A machine's cabinet has a shelf for its screw feeder and air gear, and a floor further down. One piece should serve as both.

Datum: the middle of the shelf's top; x right, y to the rear.
- It closes an opening 820 x 820 mm between welded 40 mm square tubes, flush with their tops.
- Feeder: 9 kg, vibrating, on four rubber mounts with M4 studs at x = -315 and -25, y = -225 and -35. Two 40 mm tubes, 812 mm long, run fore and aft beneath these points and are welded to the underside; they don't reach the frame. They have 12 mm holes there.
- Valve block: two M4 screws at (128, 60) and (272, 60).
- Air regulator: two M4 screws at (5, 130) and (105, 130). Valves and regulator weigh 2 kg together.
- The space underneath is closed once the frame is welded.
- 400 pieces a year.

I make it a shallow pan: 2 mm DC01 sheet, laser-cut and folded, 819 x 819 mm with four flanges 20 mm deep. The flanges stand along the tubes and give the welds an edge. At the full 820 mm the pan would have no play in its opening, and one folded half a millimetre too wide wouldn't go in. The welds bridge the half millimetre that this leaves on each side. The two tubes below reach half a millimetre into the front and rear bends, where the sheet's underside is 0.06 mm lower, so I ask their designer to break the top edges of their ends by 0.5 mm. The flanges stop short of the corners, which stay open, so nothing has to be closed there.

The two tubes below carry the feeder to the sheet's front and rear edges. There its weight crosses the last 4 mm to the frame through the sheet: with the tubes' own weight at most 40 N at each end, which bends a strip 40 mm wide with 40 x 4/(40 x 2²/6), or 6 N/mm². Between its edges the sheet only has to carry the air gear. With hinged edges and 20 N in the middle, it sags 0.0116 x 20 x 820²/153,800, about 1 mm. Sheet of 1.2 mm would sag nearly 5 mm.

Nobody can hold a nut underneath later, so all eight points have 5.4 mm holes for M4 clinch nuts, reamed to size. Those under the feeder fit into the tubes' 12 mm holes.

Used as the floor, the same piece goes in without nuts; its small holes stay open. That saves a second drawing. It is powder coated with the frame.

The part in CadQuery (millimetres):

```python
"""Shelf."""

import cadquery as cq

CLINCH = {3: (4.2, 6.3, 1.5), 4: (5.4, 7.9, 2), 5: (6.4, 8.7, 2)}  # self-clinching nuts: hole, body, height
WIDTH = 900  # the depth is the same
TUBE = 40
SPAN = WIDTH - 2 * TUBE
PANEL_RIM = 20
SHELF_T = 2
SHELF_PLAY = 1  # in the frame's opening, both ways; the welds bridge it
FEEDER_AT = (-170, -130)
FEEDER_HOLES = (145, 95)
VALVES_AT = (200, 60)
VALVE_HOLES = 72
REGULATOR_AT = (55, 130)
REGULATOR_HOLES = 50


def both(half, middle=0):
    return (middle - half, middle + half)


def folded(plane, across, rim, t, width):
    """Bent sheet, inner radius t, centred on the plane: a web below the plane's x axis and a flange down each side."""
    a = across / 2
    return (
        cq.Workplane(plane)
        .moveTo(-a, -rim)
        .lineTo(-a, -2 * t)
        .tangentArcPoint((2 * t, 2 * t))
        .lineTo(a - 2 * t, 0)
        .tangentArcPoint((2 * t, -2 * t))
        .lineTo(a, -rim)
        .lineTo(a - t, -rim)
        .lineTo(a - t, -2 * t)
        .tangentArcPoint((-t, t))
        .lineTo(-a + 2 * t, -t)
        .tangentArcPoint((-t, -t))
        .lineTo(-a + t, -rim)
        .close()
        .extrude(width / 2, both=True)
    )


def pan(w, h, rim, t):
    """A panel with its face on z = 0 and four flanges behind it; the corners are left open."""
    return folded("XZ", w, rim, t, h - 4 * t).union(folded("YZ", h, rim, t, w - 4 * t))


def feeder_holes():
    return [(x, y) for x in both(FEEDER_HOLES[0], FEEDER_AT[0]) for y in both(FEEDER_HOLES[1], FEEDER_AT[1])]


def air_holes():
    valves = [(x, VALVES_AT[1]) for x in both(VALVE_HOLES, VALVES_AT[0])]
    regulator = [(x, REGULATOR_AT[1]) for x in both(REGULATOR_HOLES, REGULATOR_AT[0])]
    return valves + regulator


holes = (
    cq.Workplane("XY")
    .pushPoints(feeder_holes() + air_holes())
    .circle(CLINCH[4][0] / 2)
    .extrude(-SHELF_T)
)

result = pan(SPAN - SHELF_PLAY, SPAN - SHELF_PLAY, PANEL_RIM, SHELF_T).cut(holes)
```
